On a small geared shaft, something has to keep the output gear and the outer bearing bush apart. Please design it; we need 60,000 a year.

The shaft is a steel hexagon, 3 mm across flats and 3.46 mm across corners, and turns at 47 rpm. Take the end of the gear's hub as zero: a ring 5.3 mm across outside and about 4 mm inside. The brass bush's flange, 8 mm across, faces it at 15.6 mm and stands still. The part carries no torque, only light end thrust.

A neighbouring gear's teeth pass 2.9 mm from the shaft's axis, and that gear ends 0.7 mm before our zero, so nothing may reach back over the hub. Beside the shaft, 10.5 mm from our zero, a fixed plastic screw post comes within 3.37 mm of the axis. The part is slid on by hand before the shaft is laid in its housing. There is a little grease and no water.

With no torque to carry, a plain round tube will do; it needn't fit the hexagon's flats. It is 15.5 mm long, which leaves 0.1 mm of end play in the 15.6 mm gap.

One end rubs on a still brass flange, so the material is acetal, which runs well on brass with little grease. At 60,000 a year it is injection moulded.

The bore narrows with the mould's draft from 3.9 to 3.6 mm, and still clears the 3.46 mm corners at its tight end. The outside tapers the same way, from 6.6 to 6.3 mm, so the wall stays about 1.3 mm throughout. The wide end faces the 8 mm flange, and the narrow end covers the gear hub's ring. The bore has a 0.3 mm chamfer at the wide end.

Beside the screw post the tube is 6.5 mm across, so when centred it clears the post by 3.37 - 3.25 = 0.12 mm. The bore is 3.82 mm there and lets the tube shift by (3.82 - 3.46) / 2 = 0.18 mm, so it may brush the post. That does no harm, as the tube is loose on the shaft and carries no torque, but the outside mustn't grow.

CAD program (CadQuery, mm):

```python
"""Spacer. Here z = 0 is the wide end, at the bush's flange, and z runs back toward the gear's hub."""

import math
import cadquery as cq

DRAFT = 0.6
WALL = 2
LEAD_IN = 0.3
HEX_RUNNING = 3.6
BUSH_FLANGE_T = 0.8
COLLAR_D = 6.6
SIDE_Y = 36.5
OUTPUT_Y = 9.5
OUTPUT_L = 8.5
OUTER_BUSH_Y = SIDE_Y - WALL - 0.1
SPACER_L = OUTER_BUSH_Y - BUSH_FLANGE_T - 0.1 - OUTPUT_Y - OUTPUT_L

# What the draft takes off a radius over the spacer's length.
taper = SPACER_L * math.tan(math.radians(DRAFT))
bore_r = HEX_RUNNING / 2 + taper

# A cored hole with a lead-in at z = 0. It narrows toward the far end by the draft.
spacer = (
    cq.Workplane("XZ")
    .polyline([
        (bore_r + LEAD_IN, 0),
        (COLLAR_D / 2, 0),
        (COLLAR_D / 2 - taper, SPACER_L),
        (HEX_RUNNING / 2, SPACER_L),
        (bore_r, LEAD_IN),
    ])
    .close()
    .revolve(360, (0, 0), (0, 1))
)

result = spacer
```
